Two thin ABS covers of an instrument, a bezel in front and a hood behind, meet in a curved seam on top. A ledge under the seam has to carry the hood's front edge and shut the gap. Datum: the bezel's underside, at the middle of its rear edge.

- Bezel edge: an arc of about 1500 mm radius, furthest back in the middle and 32 mm further forward at 310 mm to either side. The bezel is 3 mm thick.
- Hood: begins 0.8 mm behind this edge. Its underside is 0.7 mm below the datum in the middle and falls 1.74° toward the rear.
- A metal column, 88 mm wide, stands in the middle, 3.6 mm behind the edge. From 4 mm above the datum it juts forward over the edge. The hood is cut away round it, with 2 mm of room at each side. Don't touch the column.
- The covers' side walls are at least 626 mm apart.
- Load: 30 N on the hood's edge. The hood must come off; the bezel stays.
- Mains parts lie below.
- 200 a year.

The ledge belongs to the bezel, which stays on, so I glue it there and let the hood just lie on it. It is flame-retardant ABS, like its neighbours, which makes a good bond.

It is a curved strip, routed from 5 mm sheet; a laser would melt the edges of this ABS and give off toxic fumes. It follows the seam over 620 mm and reaches 12 mm forward under the bezel, for the glue, and 14 mm back under the hood. With 30 N at its rear edge the moment is 30 × 14 = 420 N mm. Even if only 20 mm of its length carried that, 4.5 mm of thickness would see 420 × 6 / (20 × 4.5²) = 6 MPa.

The hood's underside slopes and lies lower than the bezel's in the middle. A flat ledge would hold the hood up there. I therefore mill a seat at the hood's slope. It is at most 0.9 mm deep and runs out toward the ends, where the hood lies higher.

In the middle the rear part is cut away over 98 mm, which leaves 5 mm beside the column and 4 mm in front of it. The ledge doesn't shut the gap there: in front the column's overhang covers it, and at each side the hood leaves a slit of 2 mm, too narrow for a finger.

CAD program (CadQuery, mm):

```python
"""Hood ledge. Glued under the bezel's rear edge: it carries the hood's front edge and shuts the seam.
The datum, the bezel's underside at the middle of its rear edge, lies at x 0, y 191.4, z 203; y points to the rear and z up."""

import math
import cadquery as cq

GLUE = 0.1
CABINET_Z = 206
COVER_WALL = 3
BEZEL_SEAM = [(-330, 155), (0, 222, 1500), (330, 155)]
HOOD_Z = 200
HOOD_SLOPE = [(400, HOOD_Z - 1), (-160, CABINET_Z + 10)]
HOOD_LEDGE_X, HOOD_LEDGE_T, HOOD_LEDGE_LAPS = 310, 5, (12, 14)  # under the bezel, and under the hood
HOOD_SEAT = [(40, 190.5), (170, 181.5), (330, 154.5), (330, 230)]  # right half of the ledge's rebate, just under the bezel's edge
FRAME_X = 44


def seam(by):
    """The seam moved to the rear: its right end, the arc's right end and the arc's middle."""
    (_, peak, radius), (x, y) = BEZEL_SEAM[1:]
    angle = math.atan2(peak - y, x)
    centre = peak - radius / math.cos(angle)
    end = (HOOD_LEDGE_X, peak - HOOD_LEDGE_X * math.tan(angle) + by / math.cos(angle))
    tangent = ((radius + by) * math.sin(angle), centre + (radius + by) * math.cos(angle))
    return end, tangent, (0, centre + radius + by)


def mirrored(half):
    """A whole outline from its right half, listed from front to rear."""
    return [*half, *[(-x, y) for x, y in reversed(half)]]


top, (front, rear), side = CABINET_Z - COVER_WALL - 2 * GLUE, HOOD_LEDGE_LAPS, FRAME_X + 5
front_end, front_tangent, front_middle = seam(-front)
rear_end, rear_tangent, rear_middle = seam(rear)

ledge = (
    cq.Workplane("XY", origin=(0, 0, top - HOOD_LEDGE_T))
    .moveTo(-front_end[0], front_end[1])
    .lineTo(-front_tangent[0], front_tangent[1])
    .threePointArc(front_middle, front_tangent)
    .lineTo(*front_end)
    .lineTo(*rear_end)
    .lineTo(*rear_tangent)
    .threePointArc(rear_middle, (-rear_tangent[0], rear_tangent[1]))
    .lineTo(-rear_end[0], rear_end[1])
    .close()
    .extrude(HOOD_LEDGE_T)
)

notch = (
    cq.Workplane("XY", origin=(0, 191, 0))
    .box(2 * side, 250 - 191, top, centered=(True, False, False))
    .edges("|Z")
    .fillet(3)
)

(hood_y, hood_z), (front_y, front_z) = HOOD_SLOPE
slope = (hood_z - front_z) / (hood_y - front_y)
hood_top = cq.Plane(origin=(0, hood_y, hood_z), xDir=(1, 0, 0), normal=(0, -slope, 1))
seat = (
    cq.Workplane(hood_top)
    .workplane(offset=-COVER_WALL)
    .polyline([(x, y - hood_y) for x, y in mirrored(HOOD_SEAT)])
    .close()
    .val()
)
rebate = cq.Solid.extrudeLinear(seat, [], cq.Vector(0, 0, COVER_WALL))

result = ledge.cut(notch).cut(cq.Workplane(obj=rebate))
```
